The coils of our transformer lie horizontally, each round a core limb. Once a coil has been slid on, something must fill the space above and below the limb and hold the coil central. Each coil needs four such pieces, two above and two below, so 1,800 a year.

From the limb's axis, the limb's taped face is at 70.5 mm and the flat of the coil's inner tube at 100 mm. The tube is 640 mm long, midway between yokes 698 mm apart. The pieces go in from one end, before the yoke there is fitted.

Beyond the tube, the coil's layers rest on sticks at the middle and 72 mm either side of it. The first layer, at up to 2,525 V, starts 115 mm from the axis; the limb is earthed. Cooling air must still pass between limb and tube.

A coil weighs about 130 kg. The two upper pieces share it, 640 N each.

The gap is 100 - 70.5 = 29.5 mm, and the piece is a bar of that thickness, 25 mm wide and 640 mm long, flush with both ends of the tube. It is sawn from GPO-3 and sanded to drive in tight.

It has to be an insulator. The limb's taped face is 115 - 70.5 = 44.5 mm from the first layer, and a metal bar would leave only 115 - 100 = 15 mm.

One end is cut at 30° over 51 mm, so that the bar can be started into the gap and driven. The slope is on the tube's side; the face on the limb stays flat over its full length.

Each bar goes in at 72 mm from the middle, in line with the coil's sticks, so the weight passes straight through the tube wall. Two narrow bars to a face leave most of the space open to the air. The load is small even so: 640 / (25 x 589) = 0.04 MPa.

The model, in OpenSCAD:

```openscad
// Step wedge, as it lies above the limb: z = 0 is the limb's taped face, 70.5 mm from the limb's axis, and the bar is driven toward +x.

$fn = 96;

LIMB_W = 138;
COIL_X = 323;
BAND_T = 1.5;
CENTRE_Z = 32;
BORE_R = 68;
FORMER_X = COIL_X - 3;  // half the length of the inner tube, and of this bar
STEP_WEDGE_W = 25;
WEDGE_NOSE = 30;
STEP_WEDGE_T = CENTRE_Z + BORE_R - LIMB_W / 2 - BAND_T;
wide = STEP_WEDGE_W;
thick = STEP_WEDGE_T;
sunk = 0;

nose = thick / tan(WEDGE_NOSE);

rotate([90, 0, 0])
    linear_extrude(height = wide, center = true)
        polygon([
            [sunk - FORMER_X, 0],
            [FORMER_X, 0],
            [FORMER_X - nose, thick],
            [sunk - FORMER_X, thick]
        ]);
```
